- Yearly need: 160. Two of these, one above and one below, connect the nut of a gripper's screw to a finger.
- Pins: 5 mm, 40 mm apart. They turn in nut and finger, so they must be held fast here.
- Room: 6.5 mm between the finger's flat face and the gripper's cover plate.
- The nut's square body stands beside the first pin, its flank 5 mm from the pin's centre, through the whole stroke.
- Load at the motor's peak: up to 730 N in each piece while both jaws share it, and up to 1450 N if one jaw alone is blocked, as its two pieces then take the screw's whole thrust; push when gripping, pull when a jaw jams on opening.
- Outdoors, with grit and rain.

The nut's flank, 5 mm from the pin, sets the width: I round the ends to a 4.5 mm radius, which clears it by 0.5 mm at every angle. The link is then a plain 9 mm strip with round ends.

In thickness 6 mm fits the 6.5 mm gap with a little play on both sides. Beside a hole 4 × 6 mm of metal is left, so a 1450 N pull gives 60 MPa. The pin bears on 5 × 6 mm at 48 MPa.

The holes are reamed to 4.99 mm, so the pins are pressed in. Two links and two pins then form a stiff frame, and no clips are needed in the narrow gap. A 5 mm pin to m6 measures 5.004 to 5.012 mm, so it grips by 0.014 to 0.022 mm and keeps the 2 mm wall round the hole under at most 245 MPa of tension. Each link holds its pin against nearly 3 N m, where friction in nut or finger brings about 0.5 N m. Holes of 4.97 mm would grip by 0.034 to 0.042 mm and bring the tension to 370 to 460 MPa. With the pin's pressure on top, 7075-T6 yields there, and in rain a steady tension above about 300 MPa can crack it.

The outline is laser-cut, the holes are drilled, and the link is tumbled and anodised. The holes are reamed last, because the coat would narrow them by about 0.01 mm.

CAD program (FreeCAD, mm):

```python
"""Drive link."""

import math
import FreeCAD as App
import Part
from FreeCAD import Vector


def inside_band(a, b, radius):
    """The face inside a band drawn anticlockwise round two circles of the same radius."""
    along = (b - a).normalize() * radius
    out = Vector(along.y, -along.x, 0)
    edges = [
        Part.LineSegment(a + out, b + out).toShape(),
        Part.Arc(b + out, b + along, b - out).toShape(),
        Part.LineSegment(b - out, a - out).toShape(),
        Part.Arc(a - out, a - along, a + out).toShape(),
    ]
    return Part.Face(Part.Wire(edges))


CRANK, DRIVE_LINK, DRIVE_LINK_THICK = (40, -262), 40, 6
NUT_PIN = 13
NUT_Y = CRANK[1] - math.sqrt(DRIVE_LINK**2 - (CRANK[0] - NUT_PIN) ** 2)
PIN = 5
PIN_GRIP = 0.01  # an m6 pin adds 0.004 to 0.012; a tighter hole would overload the wall round it

ends = [Vector(NUT_PIN, NUT_Y, 0), Vector(CRANK[0], CRANK[1], 0)]
link = inside_band(*ends, 4.5).extrude(Vector(0, 0, DRIVE_LINK_THICK))
for end in ends:
    link = link.cut(Part.makeCylinder((PIN - PIN_GRIP) / 2, DRIVE_LINK_THICK, end))

result = link
Part.show(result)
```
